Pocket pliers have a fixed jaw held in a riveted body, and a spacer must fill the 1.0 mm between that jaw's near flank and the flat spring beside it. Taking the plier pivot as datum, x toward the nose and y up, the pivot pin is 3.95 mm and a second pin of 2.95 mm stands at (15.2, 6.8); the lever's neck swings past the spacer's inner face behind the pivot, beyond a radius of 8 mm, and a divider of the same layer begins at x = -13.5. Disc springs press lever, jaw and spacer together with about 115 N, there is room up to x = 18.5 and from y = -10 to 11.5, and 100,000 a year must stand sweat and rain.

Two loose washers would fill the gap at the pins, but they are easily lost in assembly and leave nothing beside the lever's neck. One plate on both pins cannot turn, and it goes on in one move.

It is blanked from 1.0 mm 304 strip and tumbled. The holes are 4.0 and 3.0 mm, 0.05 mm over the pins. The 115 N spreads over the jaw's flank, so annealed strip is hard enough.

The upper rear corner runs back to x = -12.4, where the neck has a flat face to pass along, and stays clear of the divider behind. In front the outline steps up from x = 8.4 to an ear round the second pin. All corners are round, for the blanking tool.

The model, in OpenSCAD:

```openscad
// Jaw shim.

$fn = 96;

LINER_T = 1.0;
PIVOT = [0, 0];
PIVOT_D = 4.0;
ANCHOR = [15.2, 6.8];
ANCHOR_D = 3.0;
JAW_HOLES = [[PIVOT, PIVOT_D], [ANCHOR, ANCHOR_D]];
// Outline corners: [x, y, fillet radius]
EAR = [[-3, 9.3, 1.5], [-1, 10.5, 1.5], [17.8, 11.1, 0.8], [18.3, 4.4, 2.8], [8.4, 3.1, 3.5]];
SHIM = concat([[-12.6, 9.1, 0.5]], EAR, [[8.4, -7, 4], [-7, -7, 6]]);

function xy(c) = [c[0], c[1]];
function unit(v) = v / norm(v);

// Arc of radius r, tangent to both sides of corner p, running from a towards b
function fillet(a, p, b, r) =
    let (
        u = unit(a - p),
        v = unit(b - p),
        half = acos(u * v) / 2,
        centre = p + unit(u + v) * r / sin(half),
        start = p + u * r / tan(half) - centre,
        from = atan2(start[1], start[0]),
        sweep = -sign(cross(u, v)) * (180 - 2 * half),
        steps = ceil(abs(sweep) * $fn / 360)
    )
    [for (i = [0 : steps])
        let (angle = from + sweep * i / steps)
        centre + r * [cos(angle), sin(angle)]];

module rounded_polygon(corners) {
    n = len(corners);
    polygon([
        for (i = [0 : n - 1])
            each fillet(
                xy(corners[(i + n - 1) % n]),
                xy(corners[i]),
                xy(corners[(i + 1) % n]),
                corners[i][2]
            )
    ]);
}

module piece() {
    linear_extrude(height = LINER_T, center = true)
        rounded_polygon(SHIM);
}

difference() {
    piece();
    for (hole = JAW_HOLES)
        translate(hole[0])
            cylinder(d = hole[1], h = 2 * LINER_T, center = true);
}
```
